A toy dog's belly has an opening for two button cells, from x = -16.5 to -0.2 and 5.8 mm to each side of the middle (x backward, floor at z = 0), and it needs a door. In front of the opening the shell has a ledge whose top is at z = 14.2. At x = -3 the chassis ends at z = 14.4 and holds an M2 nut above that. The M2 screw has a 3.5 mm head, and a 3.6 mm spring washer, 0.2 mm thick, must keep it in the door when it is undone. The cells are 11.6 mm across, lying along y with their axis at x = -10.6, z = 19.5. The belly's surface, which the door continues, is about 11 to 13 mm above the floor. Toy rules demand a tool to open it, and a child may press it with 30 N. 300,000 a year.

One screw is the least that makes a tool necessary, so the front edge hooks and only the back is screwed. The hook is 6 mm wide and 1.3 mm thick and laps the ledge by about 0.95 mm. The door is tilted in and swung shut.

It is ABS, 15.8 × 11.3 mm, with 0.15 mm of gap at the sides. The skin is 2 mm thick, but the room for the cells cuts into it, and at the long edges below them only about 0.7 mm is left. A push of 30 N does not rest on the skin alone: over most of its width the door lies 0.15 mm below the cells and passes the load up to them, at the thin edges too. In the middle a 1 mm rib, about 0.1 mm proud of the skin, makes up the height. At the back the screw boss stands directly against the chassis.

The screw head seats at z = 12.7 in a 3.7 mm counterbore. Its hole is 2.2 mm, so the thread passes through. On top, a recess 0.3 mm deep hides the washer, so that the boss still closes flat. The hook's nose points forward over open space at the edge, so the mould needs no slide.

The part in CadQuery (millimetres):

```python
"""Cell door. Cut from the belly: it hooks over the ledge in front and takes a captive screw behind."""

import math
import cadquery as cq

WALL = 1.3
DRAFT = 1
FIT = 0.05  # all round the washer in its recess
FORE = dict(
    rows=((0, -25.5, -15.8, 9, 17.3), (6, -24.8, -14.5, 7.6, 17.4), (12, -23.6, -13.7, 6.2, 17.4), (18, -23.8, -13.2, 4.5, 16.6),
          (24, -24.3, -12.6, 3, 15), (30, -23.6, -12.2, 1.7, 13), (36, -22.4, -12, 1, 10.4)),
    paw=(-24, 13), belly=12.6, cleft=(-1, 15.5))
TOE_PITCH = 3.7
WAIST_Z, BALL_R, BALL_H = 23.6, 11.5, 12.7
NECK_AT, NECK_TILT = (-21.8, 0, 34.4), 29
RUN = 0.1
CELL_D = 11.6
BAY_X = -10.6
BAY_Z = 19.5
BAY_Y = 6.3
DOOR_X, DOOR_Y, DOOR_BOSS_Z, LEDGE_Z = (-16.5, -0.2), 5.8, 14.4, 14.2
DOOR_WALL, DOOR_SEAT_T, HOOK_W, HOOK_T = 2, 1.7, 6, 1.3
DOOR_SCREW_X = -3
DOOR_HEAD_D = 3.5
DOOR_HOLE_D = 2.2
KEEP_D = 3.6
KEEP_Z = 14.1


def sin(a):
    return math.sin(math.radians(a))


def cos(a):
    return math.cos(math.radians(a))


def tan(a):
    return math.tan(math.radians(a))


def merge(a, b, blend):
    near = max(blend - abs(a - b), 0)
    return min(a, b) - (near**3 / (6 * blend**2) if near else 0)


def common(a, b, blend):
    return -merge(-a, -b, blend)


def clay(*masses):
    """Masses (blend, form), each blended into those before it; a negative blend scoops it out."""

    def form(x, y, z):
        d = 99
        for blend, mass in masses:
            d = merge(d, mass(x, y, z), blend) if blend >= 0 else common(d, -mass(x, y, z), -blend)
        return d

    return form


def egg(centre, radii, tilt=0, full=2, ahead=0):
    """An ellipsoid, squarer if full is over 2; ahead draws its front half out into a barrel of that length."""
    (cx, cy, cz), (a, b, c), co, si = centre, radii, cos(tilt), sin(tilt)

    def form(x, y, z):
        u, w = (x - cx) * co + (z - cz) * si, (z - cz) * co - (x - cx) * si
        p, q, r = (u / ahead) ** 2 if ahead and u < 0 else abs(u) / a, abs(y - cy) / b, abs(w) / c
        k = (p**full + q**full + r**full) ** (1 / full) + 1e-9
        return (k - 1) / (math.hypot((p / k) ** (full - 1) / a, (q / k) ** (full - 1) / b, (r / k) ** (full - 1) / c) + 1e-9)

    return form


def column(leg, shank=True):
    """A leg through elliptic sections, which sinks into the body at its top. The bridge runs from it to the
    middle of the body and arches over the belly line, so that the half body draws from its mould."""
    rows, belly, (cleft_side, cleft_z) = leg["rows"], leg["belly"], leg["cleft"]
    weights = [1 / math.prod(r[0] - other[0] for other in rows if other is not r) for r in rows]

    def form(x, y, z):
        share = [w / (min(max(z, rows[0][0]), rows[-1][0]) + 1e-7 - r[0]) for w, r in zip(weights, rows)]
        x0, x1, y0, y1 = (sum(s * r[i] for s, r in zip(share, rows)) / sum(share) for i in (1, 2, 3, 4))
        a, b = (x1 - x0) / 2, (y1 - y0) / 2
        p, q, sunk = (x - x0 - a) / a, (y - y0 - b) / b, max(z - 26.5, 0) ** 3 / 60
        oval = lambda q: ((k := math.hypot(p, q) + 1e-9) - 1) * k / (math.hypot(p / a, q / b) + 1e-9) + sunk
        cleft = 0.025 * min(max(cleft_z - z, 0), 8) * min(max(p * cleft_side, 0), 1)
        if not shank:
            return common(oval(max(q, 0)) + cleft * (y0 + b) + 0.02 * y, belly + 0.03 * y - z, 3)
        across = common(oval(max(q, 0)) + (0.02 - cleft) * min(q * b, 0), belly - 0.03 * y - z, 3)
        return merge(oval(q), across, min(max(belly + 2.5 - z, 0), 3) * min(max(-q, 0), 1))

    return form


def under(form, depth):
    """What lies deeper than depth under the surface of a form."""

    def inner(x, y, z):
        d = form(x, y, z)
        slope = math.hypot(form(x + 0.3, y, z) - form(x - 0.3, y, z), form(x, y + 0.3, z) - form(x, y - 0.3, z), form(x, y, z + 0.3) - form(x, y, z - 0.3)) / 0.6
        return d + depth * (0.3 + 0.7 * slope)

    return inner


def beyond(origin, normal, offset=0):
    """All that lies on the side of a plane to which its normal points; the offset moves the plane that way."""
    (ox, oy, oz), (nx, ny, nz) = origin, normal
    return lambda x, y, z: (ox - x) * nx + (oy - y) * ny + (oz - z) * nz + offset


def profile(form, foot, out, up, poles, count, first_step):
    """Points along the form's outline from pole to pole, in the half plane that stands out from its axis."""
    foot, out, up, step = foot.toTuple(), out.toTuple(), up.toTuple(), 0.4
    place = lambda r, h: tuple(f + r * o + h * u for f, o, u in zip(foot, out, up))

    def settle(r, h):
        for _ in range(5):
            d = form(*place(r, h))
            dr, dh = (form(*place(r + 1e-4, h)) - d) * 1e4, (form(*place(r, h + 1e-4)) - d) * 1e4
            slope = math.hypot(dr, dh)
            r, h = r - d * dr / slope**2, h - d * dh / slope**2
            if abs(d) < 0.01:
                break
        return r, h, -dh / slope, dr / slope

    line, end = [settle(0.2, poles[0])], settle(0.2, poles[1])
    while math.dist(line[-1][:2], end[:2]) > 1.2 * step and len(line) < 500:
        r, h, dr, dh = line[-1]
        line.append(settle(r + step * dr, h + step * dh))
    line = [p[:2] for p in (*line, end)]
    run = [0]
    for a, b in zip(line, line[1:]):
        run.append(run[-1] + math.dist(a, b))
    even, points = first_step * count or run[-1], []
    for t in (j / count for j in range(count + 1)):
        s = even * t + (run[-1] - even) * t**3
        k = min(sum(length <= s for length in run), len(run) - 1)
        points.append(place(*settle(*(a + (b - a) * (s - run[k - 1]) / (run[k] - run[k - 1]) for a, b in zip(line[k - 1], line[k])))[:2]))
    return points


def sections(form, foot, top, start, around, count, first_step=0):
    """Closed sections of a form, ring after ring round the axis through two points inside it."""
    foot, top, start = cq.Vector(foot), cq.Vector(top), cq.Vector(start)
    up = (top - foot).normalized()
    first = (start - up * start.dot(up)).normalized()
    poles = []
    for h, way in ((0, -1), ((top - foot).Length, 1)):
        while (d := form(*(foot + up * h).toTuple())) < -1e-4:
            h -= way * max(d, -1) / 2
        poles.append(h)
    outs = [first * cos(360 * i / around) + up.cross(first) * sin(360 * i / around) for i in range(around)]
    return list(zip(*(profile(form, foot, out, up, poles, count, first_step) for out in outs)))


def lofted(rings):
    """A smooth solid through rings of points; the first and the last are laid flat and close it."""
    rings = [[cq.Vector(p) for p in ring] for ring in rings]
    for ring in (rings[0], rings[-1]):
        a, b, c = (ring[len(ring) * k // 3] for k in range(3))
        normal = (b - a).cross(c - a).normalized()
        ring[:] = [p - normal * (p - a).dot(normal) for p in ring]
    wires = [
        cq.Wire.assembleEdges([cq.Edge.makeSpline([*ring, ring[0]], parameters=list(range(len(ring) + 1)))])
        for ring in rings
    ]
    return cq.Workplane(obj=cq.Solid.makeLoft(wires))


DECK_NORMAL = (-sin(NECK_TILT) * cos(DRAFT), sin(DRAFT), cos(NECK_TILT) * cos(DRAFT))
LEFT_OF_MIDDLE = beyond((0, -3, 0), (0, -1, 0))


def leg_masses(leg):
    x, y = leg["paw"]
    toes = [(0.9, egg((x - 1.1, y + way * TOE_PITCH, 2.8), (5.2, 2.9, 3.9), full=2.2)) for way in (1, -1)]
    return [(0, egg((x - 1.7, y, 3), (6.1, 3, 4.2), full=2.2)), *toes, (3, egg((x + 2.4, y, 2.7), (5, 5.6, 3.8))), (3, column(leg))]


TRUNK = [
    (5, egg((-17.9, 0, 23.9), (11, 12.3, 10.1), full=2.3)),  # chest
    (5, egg((0, 0, WAIST_Z), (BALL_R, BALL_R, BALL_H), ahead=20)),  # ribs and ball
    (4, egg((-20, 0, 31.4), (12.1, 13.5, 11), NECK_TILT)),  # neck
]


def half_body():
    """The right half of the front body with its leg, solid, and a little past the middle."""
    x, y = FORE["paw"]
    form = clay(*leg_masses(FORE), *TRUNK, (-2.5, beyond((0, 0, 0.1), (0, 0, -1))), (-3, LEFT_OF_MIDDLE))
    return lofted(sections(form, (x + 2.5, y, 3), (-17, 4, 35), (0, -1, 0), 144, 102, 0.5))


def body_room():
    """The room inside the same half."""
    room = under(clay((0, column(FORE, shank=False)), *TRUNK), WALL)
    form = clay((0, room), (-2, beyond(NECK_AT, DECK_NORMAL, -WALL)), (-3, LEFT_OF_MIDDLE))
    return lofted(sections(form, (-12, 0, 25), (-12, 6, 25), (0, 0, 1), 90, 60))


x0, x1 = DOOR_X[0] + 0.15 + DOOR_Y * tan(DRAFT), DOOR_X[1] - 0.15 - DOOR_Y * tan(DRAFT)
seat = DOOR_BOSS_Z - DOOR_SEAT_T

# right half of the outline
outline = (
    cq.Workplane("XY", origin=((x0 + x1) / 2, 0, 8))
    .rect(x1 - x0, 2 * DOOR_Y - 0.3)
    .extrude(DOOR_BOSS_Z - 8)
    .edges("|Z")
    .fillet(0.4)
    .intersect(cq.Workplane("XY").box(100, 100, 100, centered=(True, False, False)))
)
skin = outline.intersect(half_body())
room = outline.intersect(body_room())

hollow = (
    room.mirror("XZ", union=True)
    .translate((0, 0, DOOR_WALL - WALL))
    .cut(cq.Workplane("XY", origin=(DOOR_SCREW_X, 0, 12)).circle(DOOR_HEAD_D / 2 + 1.2).extrude(4, both=True))
    # rib under the cells
    .cut(cq.Workplane("XY", origin=(BAY_X, 0, BAY_Z - CELL_D / 2 - 4)).box(1, 2 * DOOR_Y, 4, centered=(True, True, False)))
)

hook = (
    cq.Workplane("XZ")
    .polyline([
        (x0, 12.6), (x0 + HOOK_T, 12.6), (x0 + HOOK_T, LEDGE_Z + 1), (x0 - 0.5, LEDGE_Z + 1),
        (x0 - 1.2, LEDGE_Z + 0.8), (x0 - 1.2, LEDGE_Z + 0.1), (x0, LEDGE_Z + 0.1),
    ])
    .close()
    .extrude(HOOK_W / 2, both=True)
)

door = (
    skin.mirror("XZ", union=True)
    .cut(hollow)
    .union(hook)
    .cut(cq.Workplane("XY", origin=(DOOR_SCREW_X, 0, seat)).circle(DOOR_HEAD_D / 2 + RUN).extrude(-5))
    .cut(cq.Workplane("XY", origin=(DOOR_SCREW_X, 0, seat)).circle(DOOR_HOLE_D / 2).extrude(4, both=True))
    .cut(cq.Workplane("XY", origin=(DOOR_SCREW_X, 0, KEEP_Z)).circle(KEEP_D / 2 + FIT).extrude(1))
    .cut(cq.Workplane("XZ", origin=(BAY_X, 0, BAY_Z)).circle((CELL_D + 3 * RUN) / 2).extrude(BAY_Y, both=True))
)

result = door
```
